Design the rear shell of a toy robot's torso and legs, 100,000 a year. It turns 90° about a 2.5 mm steel pin at (y 25, z 36), with x from the centre plane. A gearbox 14.8 mm wide stands between the legs. A 2.4 mm thick rod drives the torso at x -17.5 through a headed 2.5 mm pin at (27.5, 47), with up to 25 N. The front shell's rim lies at y 22. Its screw bosses end at y 22 at (x ±12.5, z 97.3), and at y 27 at (±12, 41.5), where they are 4.6 mm across. Four 2.3 x 8 mm tapping screws with 4.4 mm heads go into them from behind. A slider's tail, 3 mm wide, runs 10.2 mm up and down the centre just in front of y 22, from z 60. When the robot stands, the torso must stop against a wall at y 29.7, at x ±15.2 and z 83. The front shell is 41 mm wide at the hips and ends at z 101.

The legs take the load and the chest only needs closing. So the chest is a 1.6 mm plate in green ABS, and each leg is a box with 1.4 mm walls, 11 mm deep, that holds the hinge pin far apart on both sides of the gearbox.

The pin grips in the left leg (2.48 mm) and passes the right one freely (2.6 mm), so it can be pressed in from one side. The right leg is slotted for the rod. The rod's pin is held in the outer wall and in a block on the slot's inner side, so 25 N is shared by two supports instead of bending a stub.

Cups round the leg bosses align the shells; one is a slot and takes up spacing errors. Two rails guide the slider's tail. Two ribs, 6 mm high, reach back to the stop. The mould opens front to back, with a slide on each side for the pin holes.

CAD program (build123d, mm):

```python
"""Torso back."""

from math import asin, atan2, cos, degrees, dist, radians, sin, sqrt, tan
from build123d import *

WALL = 1.4
THIN = 1.2
DRAFT = 1
RIB_DRAFT = 0.6
ROOT = 0.4
PLAY = 0.2  # on the diameter of a running fit
CEMENT = 0.1  # on the diameter of a cemented peg
KNURL_GRIP = 0.02  # on the wire; the knurl stands 0.1 over it and is left undrawn
GAP = 0.3  # between faces that pass each other
LEAD = 0.3  # lead-in chamfers
AXLE = 2.5
CLEAR = 2.6
BOSS = 4.6
WELL = 5.4
CUP_D, CUP_H, CUP_SLOT = 7.2, 1.5, 0.4  # a cup round a screw boss locates two shells; the second of a pair is a slot


def swung(point, centre, angle):
    """A point turned anticlockwise about a centre."""
    u, v, a = point[0] - centre[0], point[1] - centre[1], radians(angle)
    return centre[0] + u * cos(a) - v * sin(a), centre[1] + u * sin(a) + v * cos(a)


def step(point, length, angle):
    """The point that lies a length away, at an angle."""
    return swung((point[0] + length, point[1]), point, angle)


def bearing(a, b):
    """The angle of the line from a to b."""
    return degrees(atan2(b[1] - a[1], b[0] - a[0]))


LIFT = (25, 36)
SLIDER_Y = (17.6, 19.2)
MODULE = 0.5
PINION_TEETH = 10
WORM_WHEEL_TEETH = 18
CLUSTER_TEETH = 24
CLUTCH_TEETH = 36
WORM_D = 5
LAY_Z = 26.4
WORM_Y = 35.5
WORM_WHEEL = (WORM_Y, LAY_Z + (WORM_D + MODULE * WORM_WHEEL_TEETH) / 2)
CLUSTER_1 = step(WORM_WHEEL, MODULE * (PINION_TEETH + CLUSTER_TEETH) / 2, 90)
CLUSTER_2 = step(CLUSTER_1, MODULE * (PINION_TEETH + CLUSTER_TEETH) / 2, 55)
CRANK = step(CLUSTER_2, MODULE * (PINION_TEETH + CLUTCH_TEETH) / 2, 60)
THROW = 8
ROD_X = (-16.3, -18.7)
ROD = sqrt(dist(LIFT, CRANK) ** 2 - THROW**2)
ROD_ANGLE = bearing(LIFT, CRANK) - degrees(asin(THROW / dist(LIFT, CRANK)))
ROD_BIG_END = step(CRANK, THROW, ROD_ANGLE)
ROD_SMALL_END = step(ROD_BIG_END, -ROD, ROD_ANGLE)
SLEEPER_Y = (29.5, 75.8)
TORSO_RIM_Y, TORSO_BACK_Y, LEG_BACK_Y, TORSO_TOP_Z = 22, 23.6, 33, 101
CHEST_SCREW, CHEST_SEAT_Y, LEG_SCREW, LEG_SEAT_Y = (12.5, 97.3), 24.8, (12, 41.5), 27
TAIL_Z = 60
FORK_W = 3
BACK_STOP_X = 15.2
BACK_STOP_Z = (80.5, 84.5)


def plane(axis, level):
    """The sketch plane square to an axis."""
    return {"x": Plane.YZ.offset(level), "y": Plane.XZ.offset(-level), "z": Plane.XY.offset(level)}[axis]


def point(axis, level, at):
    """A sketch point in space."""
    return tuple(plane(axis, level).from_local_coords(tuple(at)))


def way(axis, sign=1):
    """The direction along an axis."""
    return Vector(*(a == axis for a in "xyz")) * (1 if sign > 0 else -1)


def rect(u0, u1, v0, v1, radius=0):
    return [(u0, v0, radius), (u1, v0, radius), (u1, v1, radius), (u0, v1, radius)]


def slot(a, b, width):
    """A round-ended outline about the line from a to b."""
    return [(*step(p, width / sqrt(2), bearing(a, b) + turn), width / 2) for p, turn in ((a, 135), (a, 225), (b, -45), (b, 45))]


def both(half):
    """An outline from its half on +u."""
    return [*half, *((-u, *rest) for u, *rest in reversed(half) if u)]


def inset(corners, by):
    """An outline moved inward, with its radii."""
    hand = 1 if sum(a[0] * b[1] - b[0] * a[1] for a, b in zip(corners, corners[1:] + corners[:1])) > 0 else -1
    moved = []
    for before, here, after in zip(corners[-1:] + corners, corners, corners[1:] + corners[:1]):
        turn = (bearing(here, after) - bearing(before, here) + 180) % 360 - 180
        radius = here[2] - by * (1 if turn * hand > 0 else -1) if here[2:] and here[2] else 0
        moved.append((*step(here, hand * by / cos(radians(turn / 2)), bearing(before, here) + turn / 2 + 90), radius if radius > 0.15 else 0))
    return moved


def rounded(corners):
    """The lines and arcs of an outline."""
    runs, edges = [], []
    for before, here, after in zip(corners[-1:] + corners, corners, corners[1:] + corners[:1]):
        radius, turn = here[2] if here[2:] else 0, (bearing(here, after) - bearing(before, here) + 180) % 360 - 180
        reach, crown = radius * abs(tan(radians(turn / 2))), radius / cos(radians(turn / 2)) - radius
        runs.append((step(here, reach, bearing(here, before)), step(here, crown, bearing(before, here) + turn / 2 + (90 if turn > 0 else -90)),
                     step(here, reach, bearing(here, after))))
    for (start, middle, end), following in zip(runs, runs[1:] + runs[:1]):
        if dist(start, end) > 1e-6:
            edges.append(Edge.make_three_point_arc(start, middle, end))
        if dist(end, following[0]) > 1e-6:
            edges.append(Edge.make_line(end, following[0]))
    return edges


def sketch(axis, level, corners):
    with BuildSketch(plane(axis, level), mode=Mode.PRIVATE) as outline:
        make_face(rounded(corners))
    return outline.sketch


def prism(axis, start, end, corners, angle=0, edge=0):
    """An outline extruded from start to end, narrowing on the way by a draft angle, with a radius round its end."""
    along = way(axis, end - start)
    with BuildPart(mode=Mode.PRIVATE) as feature:
        extrude(sketch(axis, start, corners), abs(end - start), dir=along)
        if angle:
            draft([f for f in feature.faces() if abs(f.normal_at().dot(along)) < 0.5], Plane(point(axis, start, (0, 0)), z_dir=along), angle)
        if edge > 0:
            fillet(feature.faces().sort_by(Axis((0, 0, 0), along))[-1].edges(), edge)
    return feature.part


def turned(axis, at, profile):
    """A revolve of (level, radius) corners about an axis through a sketch point."""
    frame = Plane(point(axis, 0, at), x_dir=way(axis), z_dir=way("yzx"["xyz".index(axis)]))
    with BuildPart(mode=Mode.PRIVATE) as feature:
        with BuildSketch(frame):
            make_face(rounded(profile))
        revolve(axis=Axis(frame.origin, way(axis)))
    return feature.part


def bar(axis, start, end, at, d, angle=0, lead=0):
    """A round boss, peg or hole from start to end, narrowing by a draft angle, with a lead-in chamfer at its end."""
    tip, back = d / 2 - abs(end - start) * tan(radians(angle)), lead if end < start else -lead
    return turned(axis, at, [(start, 0), (start, d / 2), *([(end + back, tip)] if lead else []), (end, tip - lead), (end, 0)])


def bore(axis, mouth, end, at, d, angle=0):
    """A hole with a lead-in chamfer at its mouth."""
    into = LEAD if end > mouth else -LEAD
    return turned(axis, at, [(mouth, 0), (mouth, d / 2 + LEAD), (mouth + into, d / 2), (end, d / 2 - abs(end - mouth) * tan(radians(angle))),
                             (end, 0)])


def box(x0, x1, y0, y1, z0, z1):
    return prism("z", z0, z1, rect(x0, x1, y0, y1))


def twin(*solids):
    """Features with their mirror images on the right side."""
    return [s for solid in solids for s in (solid, solid.mirror(Plane.YZ))]


def sides(*points):
    """Sketch points with their mirror images."""
    return [(side * u, v) for u, v in points for side in (1, -1)]


def pad(*solids):
    add(list(solids))


def pocket(*solids):
    add(list(solids), mode=Mode.SUBTRACT)


def fused(solids):
    """Overlapping features as one body."""
    with BuildPart(mode=Mode.PRIVATE) as body:
        pad(*solids)
    return body.part


def sharp_edges(part, inside):
    """The sharp inside or outside edges of a body."""
    normals, sharp = {}, ShapeList()
    for face in part.faces():
        for edge in face.edges():
            normal = face.normal_at(edge @ 0.5)
            if edge in normals and normals[edge].cross(normal).dot(edge % 0.5) * (1 if inside else -1) > 0.3:
                sharp.append(edge)
            normals[edge] = normal
    return sharp


def coved(room, t):
    """The room t inside a skin; behind a whole wall, its corners have half of that as their radius."""
    if t < THIN:
        return room
    with BuildPart(mode=Mode.PRIVATE) as feature:
        add(room)
        fillet(sharp_edges(feature.part, inside=False), t / 2)
    return feature.part


def roots(piece, axis, level, radius=ROOT, where=lambda at: True):
    """Rounds the inside corners in which ribs, bosses and walls stand on a flat floor."""
    floor = plane(axis, level)
    fillet([e for e in sharp_edges(piece.part, inside=True) if all(floor.contains(e @ k, 0.001) for k in (0, 0.4, 1)) and where(e @ 0.5)], radius)


def screw_well(axis, mouth, seat, at):
    """A sunk screw seat: its outer cone and the room for head and driver; the joint face lies at seat."""
    floor = seat + (WALL if mouth > seat else -WALL)
    grow = 2 * abs(seat - mouth) * tan(radians(RIB_DRAFT))
    return bar(axis, mouth, seat, at, WELL + 2 * THIN + grow, RIB_DRAFT), bar(axis, mouth, floor, at, WELL + grow, RIB_DRAFT)


def cup(axis, floor, mouth, at, d, slot_angle=None):
    """A rim round the end of a boss, with a lead-in; with an angle it is a slot that way."""
    ends = [at] if slot_angle is None else [step(at, k * CUP_SLOT / 2, slot_angle) for k in (-1, 1)]
    room = [bore(axis, mouth, floor, end, d + CEMENT) for end in ends]
    if ends[1:]:
        room.append(prism(axis, mouth, floor, slot(*ends, d + CEMENT)))
    return bar(axis, floor, mouth, at, CUP_D) - fused(room)


ROD_PIN_HEAD = (4, 0.7)
ROD_PIN_L = 8.2
ROD_PIN_X = -20.4


def calf(t):
    """The box behind the left shin, which carries the lift pin."""
    return coved(prism("y", TORSO_RIM_Y - t, LEG_BACK_Y - t, inset([(7.6, 30), (20.6, 30), (20.6, 54), (18, 58), (7.6, 58)], t), DRAFT), t)


def rod_way():
    return prism("x", ROD_X[1] - GAP, ROD_X[0] + GAP, [(TORSO_BACK_Y + 2.4, 32), (LEG_BACK_Y - 3.5, 32), (LEG_BACK_Y - 3.5, 29), (LEG_BACK_Y + 1, 29),
                                                       (LEG_BACK_Y + 1, 54.4), (TORSO_BACK_Y + 2.4, 54.4)])


def torso_back_holes(out=25):
    """The lift pin grips in the left calf; the rod pin passes the right calf's wall, seats its head there and grips in a block beyond the rod."""
    block, end = ROD_X[0] + GAP, ROD_PIN_X + ROD_PIN_L + 0.5
    head, free, grip = ROD_PIN_HEAD[0] / 2 + PLAY, (AXLE + 0.15) / 2, (AXLE - KNURL_GRIP) / 2
    return [bar("x", 7, out, LIFT, AXLE - KNURL_GRIP), bar("x", -7, -out, LIFT, AXLE + 0.1),
            turned("x", ROD_SMALL_END, [(-out, 0), (-out, head), (ROD_PIN_X, head), (ROD_PIN_X, free), (block + LEAD, free), (block + 2 * LEAD, grip),
                                        (end, grip), (end, 0)])]


def leg_wells():
    return [screw_well("y", LEG_BACK_Y, LEG_SEAT_Y, (side * LEG_SCREW[0], LEG_SCREW[1])) for side in (1, -1)]


wells = leg_wells()
with BuildPart() as back:
    pad(prism("y", TORSO_RIM_Y, TORSO_BACK_Y, both([(4.5, 57), (17.9, 57), (17.9, 72), (16.8, 88), (16.8, TORSO_TOP_Z)])), *twin(calf(0)))
    pocket(*twin(calf(WALL)))
    pad(*[outer & calf(0.4).mirror(Plane.YZ) if k else outer & calf(0.4) for k, (outer, _) in enumerate(wells)])
    pad(*twin(prism("y", TORSO_BACK_Y, 26, rect(16.2, 17.8, 57.5, 72), DRAFT)))  # stiffeners
    # Greased rails for the slider's tail, cups for the leg bosses, the rod pin's block, and ribs that stop the torso on the wall behind it
    pad(*twin(prism("y", TORSO_RIM_Y, SLIDER_Y[1] + GAP, rect(FORK_W / 2 + 0.15, FORK_W / 2 + 0.15 + THIN, TAIL_Z - 1, TORSO_TOP_Z))))
    pad(*[cup("y", LEG_SEAT_Y, LEG_SEAT_Y - CUP_H, at, BOSS + 0.05, angle) for at, angle in zip(sides(LEG_SCREW), (None, 0))])
    (y, z), (low, high), face = ROD_SMALL_END, BACK_STOP_Z, SLEEPER_Y[0] + 0.18
    block = prism("y", LEG_BACK_Y - 1, y - 3, rect(ROD_X[0] + GAP - 0.07, ROD_PIN_X + ROD_PIN_L + 0.4, z - 2.8, z + 2.8), RIB_DRAFT)
    pad(block - box(-30, 0, 0, LEG_SEAT_Y, 0, LEG_SCREW[1] + BOSS / 2 + 0.4))
    pad(*twin(prism("x", 0, 20, [(TORSO_BACK_Y, low - 7), (face, low), (face, high), (TORSO_BACK_Y, high + 1)])
              & prism("y", TORSO_BACK_Y, face, rect(BACK_STOP_X - 0.8, BACK_STOP_X + 0.8, 60, 100), RIB_DRAFT)))
    pad(*twin(bar("y", TORSO_BACK_Y, CHEST_SEAT_Y, CHEST_SCREW, WELL)))
    pocket(*[room for _, room in wells],
           *twin(bar("y", TORSO_RIM_Y, LEG_BACK_Y, LEG_SCREW, CLEAR), bar("y", TORSO_RIM_Y, CHEST_SEAT_Y, CHEST_SCREW, CLEAR)))
    roots(back, "y", TORSO_RIM_Y, where=lambda at: FORK_W / 2 + 0.5 < abs(at.X) < FORK_W and at.Z > TAIL_Z)
    roots(back, "y", TORSO_BACK_Y, where=lambda at: at.Z > BACK_STOP_Z[0] - 7.5)
    pocket(rod_way(), *torso_back_holes())

result = back.part
```
